A lithium battery pack lies flat on a steel plate inside a robot's base, and something has to hold it there. The pack is 68 mm long, 63 mm deep and 35 mm high, weighs 220 g and has a soft plastic skin. Its top and bottom edges are rounded to 2.5 mm.

Take the pack's centre on the plate as datum. Two M4 threads wait in the plate at 47 mm to either side, in line with the 68 mm length. The pack's lead comes out of one long side, 18 mm off centre and 10 mm up, and must stay free.

The base doesn't move in use, but shipping can bring shocks of 10 g from any side, so about 22 N. The room is closed and dry. The battery is changed every few years by hand, with one screwdriver or key. 1,000 robots a year, one pack each.

22 N is little, so thin sheet will do; the point is to hold the pack in every direction with two screws. I cut a flat cross from 1 mm DC01 by laser, deburr its edges on both faces, bend it six times and zinc plate it. A stamping tool wouldn't pay at this number.

The long arms go over the top and down both ends of the pack to feet with 4.5 mm holes, 94 mm apart. They have 0.5 mm of play at each end. The short arms turn down as lips over the two long sides, with 0.3 mm of play, and stop the pack from sliding out under the strap.

The lips are only 8 mm long and 20 mm wide. They end 27 mm above the plate and 10 mm off centre, so the lead stays free. All bends have a 1.5 mm inside radius, which stays clear of the pack's rounder edges. What could cut its soft skin, or a hand that changes it, is a sharp edge from the laser, so the deburring must not be left out.

The part in CadQuery (millimetres):

```python
"""Battery strap. A cross: two legs with feet, and two lips."""

import cadquery as cq

CLEARANCE = {3: 3.4, 4: 4.5, 5: 5.5, 6: 6.6, 8: 9, 10: 11, 12: 13.5, 16: 18.5}

BATTERY = (68, 63, 35)
STRAP_WIDTH = 20
STRAP_T = 1
STRAP_SCREW = 47

STRAP_BEND, STRAP_END, STRAP_LIP = 1.5, STRAP_SCREW + 6, 8
STRAP_SIDE, STRAP_FRONT = BATTERY[0] / 2 + 0.5, BATTERY[1] / 2 + 0.3

side, front, top, t, r = STRAP_SIDE, STRAP_FRONT, BATTERY[2], STRAP_T, STRAP_BEND

legs = (
    cq.Workplane("XZ")
    .moveTo(0, top)
    .lineTo(side - r, top)
    .tangentArcPoint((r, -r))
    .lineTo(side, r + t)
    .tangentArcPoint((r + t, -(r + t)))
    .lineTo(STRAP_END, 0)
    .lineTo(STRAP_END, t)
    .lineTo(side + t + r, t)
    .tangentArcPoint((-r, r))
    .lineTo(side + t, top - r)
    .tangentArcPoint((-(r + t), r + t))
    .lineTo(0, top + t)
    .close()
    .extrude(STRAP_WIDTH / 2, both=True)
    .mirror("YZ", union=True)
)

lips = (
    cq.Workplane("YZ")
    .moveTo(0, top)
    .lineTo(front - r, top)
    .tangentArcPoint((r, -r))
    .lineTo(front, top - STRAP_LIP)
    .lineTo(front + t, top - STRAP_LIP)
    .lineTo(front + t, top - r)
    .tangentArcPoint((-(r + t), r + t))
    .lineTo(0, top + t)
    .close()
    .extrude(STRAP_WIDTH / 2, both=True)
    .mirror("XZ", union=True)
)

screws = (
    cq.Workplane("XY")
    .workplane(offset=-1)
    .pushPoints([(STRAP_SCREW, 0), (-STRAP_SCREW, 0)])
    .circle(CLEARANCE[4] / 2)
    .extrude(3)
)

result = legs.union(lips).cut(screws)
```
